A robot has two fold-out wings that catch pieces rolling off its deck. Each has a cross beam at the front and a thin clear floor behind it. This part is the wing's outer edge: it carries the floor's end and a row of fence posts.

Datum: the rear face of the beam's web, and the beam's outer end.
- It hangs from the beam, with the 1.6 mm floor sheet clamped between. No. 8 bolts are 6.35 mm back, at 6.35 and 19.05 mm in from the end.
- Posts with No. 8 threads stand 44.45, 107.95 and 196.85 mm back, 6.35 mm in. The tall ones are 152 mm.
- The floor sheet ends 2 mm short of the beam's end.
- The edge should rise at least 20 mm above the floor, to stop a rolling piece.
- A piece of 0.7 kg may rest at the rear end.

Quantity: two a year.

The part holds a floor, stops rolling pieces and stands out from the beam on two bolts. An angle does all three: one leg under the floor, the other upright as a kerb. I fold it from laser-cut 1.6 mm aluminium 5052.

It is 203.2 mm long, so the last post still has metal behind it. The lower leg is 25.4 mm wide and takes both beam bolts and all three posts on a 12.7 mm grid. The upright leg is 27 mm high from the underside. With the lower leg and the floor taken off, 23.8 mm stands above the floor. The inside bend lies in the 2 mm that the sheet leaves free.

Both legs have the full hole pattern, so posts can be moved. The strength allows it. A 0.7 kg piece at the far end gives about 1.3 N m at the beam, and the perforated section has a modulus near 200 mm³. That is 6 to 7 MPa.

CAD program (CadQuery, mm):

```python
"""Wing angle. x runs along the edge from the middle of its length, so the rear face of the beam's web is at x = -101.6; y runs inward from the beam's outer end; the underside is on z = 0."""

import cadquery as cq

P = 12.7  # hole grid
HOLE = 4.6  # square frame hole
T = 1.6  # sheet
BEND = 1.6  # inside radius
CORNER = 2.0
WING_ANGLE_HOLES = 16


def row(count, middle=0.0):
    return [middle + (k - (count - 1) / 2) * P for k in range(count)]


def grid(xs, ys):
    return [(x, y) for x in xs for y in ys]


def vex_holes(holes, rows, middle=0.0):
    """The holes of one leg; a leg of two rows has a third, staggered row between them."""
    return grid(row(holes), row(rows, middle)) + (grid(row(holes - 1), [middle]) if rows == 2 else [])


holes = WING_ANGLE_HOLES
base = 2
upright = 2

length = holes * P

angle = (
    cq.Workplane("YZ")
    .moveTo(base * P, 0)
    .lineTo(BEND, 0)
    .tangentArcPoint((-T, T + BEND), relative=False)
    .lineTo(-T, T + upright * P)
    .lineTo(0, T + upright * P)
    .lineTo(0, T + BEND)
    .tangentArcPoint((BEND, T), relative=False)
    .lineTo(base * P, T)
    .close()
    .extrude(length / 2, both=True)
    .edges("|Z and >Y")
    .fillet(CORNER)
    .edges("|Y and >Z")
    .fillet(CORNER)
)

web_holes = (
    cq.Workplane("XY")
    .pushPoints(vex_holes(holes, base, base * P / 2))
    .rect(HOLE, HOLE)
    .extrude(T)
)
flange_holes = (
    cq.Workplane("XZ")
    .pushPoints(vex_holes(holes, upright, T + upright * P / 2))
    .rect(HOLE, HOLE)
    .extrude(T)
)

result = angle.cut(web_holes).cut(flange_holes)
```
